A connecting rod drives a vertical slider up to 2,100 times a minute, and this pin joins the two. The slider ends in a fork of 28 mm outside diameter with a 15.5 mm slot and a cross bore of 11.95 mm, in which the pin must sit tight. The rod's bronze bush, 12 mm bore and 12 mm long, swings ±9° on the pin and floats sideways along it. The load reverses with every stroke and peaks at 1,400 N, for about 100 million strokes. The bush brings its own oil. The pin must not be able to creep out on either side. One is needed in each of 300 machines a year.

The pin has to be hard where the bush rubs, tight in the fork and safe against wandering. I turn it from 42CrMo4, induction harden it to 55 HRC in the middle only, and grind it to 11.97 mm. That is 0.02 mm over the fork's bore, for a press fit, and 0.03 mm under the bush's.

Strength isn't critical. With 700 N on each side, about 11 mm from the middle, bending is 7,700 / 168 = 46 MPa at most, and the bush sees 1,400 / (12 × 12) = 9.7 MPa.

A 16 mm head, 2 mm thick, stops the pin on one side of the fork. On the other a groove of 9 mm diameter, 1.15 mm wide, starts 0.2 mm outside the fork and takes a standard clip. The groove lies outside the loaded length and the hardened zone, so it stays tough. A small chamfer leads the pin in.

CAD program (CadQuery, mm):

```python
"""Wrist pin."""

import cadquery as cq

WRIST_PIN = [(8, -16), (8, -14), (5.985, -14), (5.985, 14.2), (4.5, 14.2), (4.5, 15.35), (5.985, 15.35), (5.985, 17), (5.5, 17.5)]


def turned(*corners):
    """A round piece about z, from the corners (radius, z) of its half section."""
    return cq.Workplane("XZ").polyline(corners).close().revolve(360, (0, 0, 0), (0, 1, 0))


result = turned((0, WRIST_PIN[0][1]), *WRIST_PIN, (0, WRIST_PIN[-1][1]))
```
